Fifty times a year, a device on the back of a right hand needs a strap round the palm that adjusts by at least 30 mm and takes a 10 N tug. In a section across the hand, from the housing's datum in its rim plane (x to the little finger, z up), the index side offers a slot 2.4 × 11.4 mm at x −46.5, z −0.9 that leans 35° inward and opens after 4 mm into a chamber 15.4 mm wide and 4.2 mm deep, reached from inside. On the other side is a fixed bar 4 mm thick, its top rounded about x 53.5, z 2 and its flat sides reaching down to z −4.5; a passage 2.2 × 11.4 mm leads over it, and on its outer face at z −1.5 is a stud with a 3 mm neck, 2 mm long, and a 4.4 mm head; the palm lies about 34 mm below the rim, against bare, sweaty skin.

The strap has to bend round the palm, turn tightly over a 4 mm bar and stretch over a stud, all against damp skin. Silicone sheet of 2 mm does this, and a laser cuts the whole strap flat, with no buckle parts to add.

It is 11 mm wide to suit the slot. One end carries a head 15 × 4 mm, which enters the chamber from inside and can't follow the strap out through the slot.

The other end passes over the bar and turns down outside it, so the wearer tightens by pulling the tail. Seven 3 mm holes, 6 mm apart, give 36 mm of adjustment; each stretches over the 4.4 mm head and closes on the neck. At a hole 16 mm² remains, so 10 N gives 0.6 MPa. The grip of the head and button is to be tested.

The tail runs 14 mm past the last hole and tapers to 5 mm over its last 10 mm, to thread easily.

The part in build123d (millimetres):

```python
"""Hand strap, cut flat and drawn here as worn. The origin lies 13.5 below the housing's rim plane; x and z point as in the brief."""

import math
from build123d import *

UNDER = (Align.CENTER, Align.CENTER, Align.MAX)
FIT = 0.2  # lets the holes' cutters run past the sheet's faces
SHEET = 2
STUD_D = 3
STRAP_W = 11
STRAP_R = 21
STRAP_FLAT = 57
STRAP_Z = -13.5
STRAP_LEAN = 35
STRAP_END = 8
STRAP_HEAD = (15, 4)
BAR_R = 2
BAR_Z = 2
BAR_STUD_Z = -1.5
STRAP_STEP, STRAP_TIGHTER, STRAP_LOOSER, STRAP_TAIL, STRAP_TAPER, STRAP_TIP = 6, 4, 2, 26, 10, 5
STRAP_ROOT = Pos(-STRAP_FLAT / 2, 0) * Rot(0, STRAP_LEAN, 0) * Pos(-STRAP_R - SHEET / 2, 0)
BAR_X = STRAP_FLAT / 2 + STRAP_R + SHEET + BAR_R

over, stud_z = BAR_Z - STRAP_Z, BAR_STUD_Z - STRAP_Z
with BuildPart() as strap:
    with BuildSketch(Plane.XZ):
        with BuildLine():
            palm = Line((-STRAP_FLAT / 2, -STRAP_R), (STRAP_FLAT / 2, -STRAP_R))
            index = JernArc(palm @ 0, -(palm % 0), STRAP_R, -90 - STRAP_LEAN)
            Line(index @ 1, index @ 1 + index % 1 * STRAP_END)
            little = JernArc(palm @ 1, palm % 1, STRAP_R, 90)
            rise = Line(little @ 1, little @ 1 + Vector(0, over))
            turn = JernArc(rise @ 1, rise % 1, BAR_R + SHEET, -180)
            Line(turn @ 1, (BAR_X + BAR_R + SHEET, stud_z - STRAP_TAIL))
            offset(amount=SHEET, side=Side.RIGHT)
        make_face()
    extrude(amount=STRAP_W / 2, both=True)
    with Locations(STRAP_ROOT * Pos(0, 0, STRAP_END)):
        Box(SHEET, *STRAP_HEAD, align=UNDER)
    with BuildSketch(Plane.YZ.offset(BAR_X + BAR_R)):  # the tail is tapered, to thread and to pull
        with Locations((0, stud_z - STRAP_TAIL)):
            Polygon((STRAP_TIP / 2, 0), (STRAP_W / 2, 0), (STRAP_W / 2, STRAP_TAPER), align=None)
        mirror(about=Plane.YZ)
    extrude(amount=SHEET, mode=Mode.SUBTRACT)
    # The buckle's holes; those that lie over the bar fan out
    radius = BAR_R + SHEET / 2
    for k in range(-STRAP_TIGHTER, STRAP_LOOSER + 1):
        past = k * STRAP_STEP + over - stud_z
        turn = min(max(-past / radius, 0), math.pi)
        hole = Pos(BAR_X, 0, over) * Rot(0, -math.degrees(turn), 0) * Pos(0, 0, -past - turn * radius) * Rot(0, 90, 0)
        for z in (BAR_R - 2 * FIT, BAR_R + SHEET + FIT):
            with BuildSketch(Plane(hole).offset(z)):
                Ellipse(z * math.tan(STUD_D / 2 / radius) if 0 < turn < math.pi else STUD_D / 2, STUD_D / 2)
        loft(mode=Mode.SUBTRACT)

result = strap.part
```
